- Carries the end cover and keypad of a robot's wrist, so that a hand's push does not reach the circuit board behind them.
- Datum: wrist axis, and the plane of the pillar tops.
- Three pillars with M4 threaded tops, on a 75 mm circle at 60°, 180° and 300°.
- Three bosses of the cover come down on the other side, on a 63 mm circle at 0°, 120° and 240°, their ends 3 mm above the datum plane. M3 screws come through them.
- The cover's inner wall is 84 mm across. Ribs reach in to 36 mm radius at ±30°, ±80° and ±110°.
- The board's screw heads end 1 mm below the datum plane. The keypad's lead passes within 24 mm of the axis.
- Push on the keypad: taken as 100 N.
- Dry, indoors. 300 a year.

A flat ring does the whole job, so it is laser cut from 3 mm steel, with no bends. The thickness fills the space between pillars and bosses and gives an M3 thread six turns. The cover's screws therefore need no nuts, which nobody could hold behind a closed cover.

The ring is 70 mm outside and 56 mm inside. That centres its 7 mm width on the 63 mm screw circle, stays 1 mm inside the ribs and leaves the lead free. Three round lugs, 8.5 mm across, reach out to the pillars between the ribs. They end 0.3 mm from the cover's wall, and their roots are rounded to 3 mm.

With a push at the keypad's middle, each boss brings 33 N to the ring midway between two lugs. Over a span of about 66 mm that gives roughly 45 MPa beside the screw hole. A push right over one boss brings it all 100 N. Taken on the safe side, as a beam that rests freely on two lugs, that is 100 × 66 / 4 = 1650 N mm on a section of 6 mm³, or 275 MPa. Soft sheet such as DC01 could yield at that, so the steel has to be S355.

Without screw holes the ring can be fastened to neither pillars nor cover, so it has six. Three of 4.5 mm, on the 75 mm circle at 60°, 180° and 300°, let M4 screws through into the pillars and leave 2 mm of each lug outside them. Three M3 threads go right through on the 63 mm circle at 0°, 120° and 240°, for the cover's screws. The program draws these at the thread's full 3 mm; the laser has to cut them at 2.5 mm, for the tap.

The part in build123d (millimetres):

```python
"""Cover bracket. The face under the cover's bosses is z = 0, and the plane of the pillar tops is z = 3: z runs away from the cover."""

import functools
import math
from collections import defaultdict
from build123d import *

def tan(degrees):
    return math.tan(math.radians(degrees))


def polar(radius, degrees):
    return radius * math.cos(math.radians(degrees)), radius * math.sin(math.radians(degrees))


def outline(points, plane=Plane.XZ):
    """A closed sketch through (u, v) or (u, v, corner radius)."""
    with BuildSketch(plane) as sketch:
        with BuildLine():
            Polyline(*[p[:2] for p in points], close=True)
        make_face()
        for u, v, radius in (p for p in points if len(p) == 3):
            fillet(sketch.vertices().sort_by_distance((u, v, 0))[0], radius)
    return sketch.sketch


PILLAR_PCD = 75
PILLAR_ANGLES = (60, 180, 300)
KEYPAD_PCD = 63  # of the screws through keypad and cover
BRACKET_D, BRACKET_BORE, BRACKET_LUG, BRACKET_T = 70, 56, 8.5, 3


def frame(at, z_dir=(0, 0, 1), x_dir=None):
    return Location(Plane(at, x_dir=x_dir, z_dir=z_dir))


PITCH = {2: 0.4, 3: 0.5, 4: 0.7, 5: 0.8, 6: 1, 8: 1.25, 10: 1.5, 12: 1.75, 16: 1.5, 20: 1.5}
HOLES = defaultdict(dict)  # for each piece, its holes by mouth and direction


class Bore:
    """A plain hole right through. Its kind is drill or tap; a tapped one is drawn at the thread's outer diameter."""
    through, sink, cone, fine = True, 0, 0, 0

    def __init__(self, kind, d, depth):
        self.kind, self.d, self.depth = kind, d, depth


for angle in PILLAR_ANGLES:  # M4 screws pass into the pillars; midway between these, M3 threads take the cover's screws
    HOLES["Cover bracket"][(*polar(PILLAR_PCD / 2, angle), 0), (0, 0, 1)] = Bore("drill", 4.5, BRACKET_T)
    HOLES["Cover bracket"][(*polar(KEYPAD_PCD / 2, angle + 60), 0), (0, 0, 1)] = Bore("tap", 3, BRACKET_T)  # laser cut at 2.5


def pitch_of(bore):
    return bore.fine or PITCH[bore.d]


def tap_drill_depth(bore):
    return bore.depth + 2 * pitch_of(bore)


@functools.cache
def hole_cutter(bore):
    r, lead = bore.d / 2, -0.5
    points = [(0, lead), (r, lead)]
    if bore.sink:
        points = [(0, lead), (bore.head / 2, lead), (bore.head / 2, bore.sink), (r, bore.sink)]
    if bore.cone:
        points = [(0, lead), (bore.cone / 2 - lead, lead), (r, bore.cone / 2 - r)]
    end = bore.depth + 0.3 * bore.through
    points.append((r, end))
    if bore.kind == "tap" and not bore.through:
        core = r - pitch_of(bore) / 2
        points += [(core, end), (core, tap_drill_depth(bore))]
        end = tap_drill_depth(bore) + core * tan(20)
    if bore.kind == "drill" and not bore.through:
        end += r * tan(31)
    return Solid.revolve(outline(points + [(0, end)]).face(), 360, Axis.Z)


def drill(piece):
    """Cuts the piece's screw and pin holes into the part that is being built."""
    if HOLES[piece]:
        add([frame(*where) * hole_cutter(bore) for where, bore in HOLES[piece].items()], mode=Mode.SUBTRACT)


with BuildPart() as bracket:
    with BuildSketch() as plan:
        Circle(BRACKET_D / 2)
        with Locations([polar(PILLAR_PCD / 2, angle) for angle in PILLAR_ANGLES]):
            Circle(BRACKET_LUG / 2)
        fillet([v for v in plan.vertices() if abs(math.hypot(v.X, v.Y) - BRACKET_D / 2) < 0.01 and abs(v.Y) > 1], BRACKET_T)
        Circle(BRACKET_BORE / 2, mode=Mode.SUBTRACT)
    extrude(amount=BRACKET_T)
    drill("Cover bracket")

result = bracket.part
```
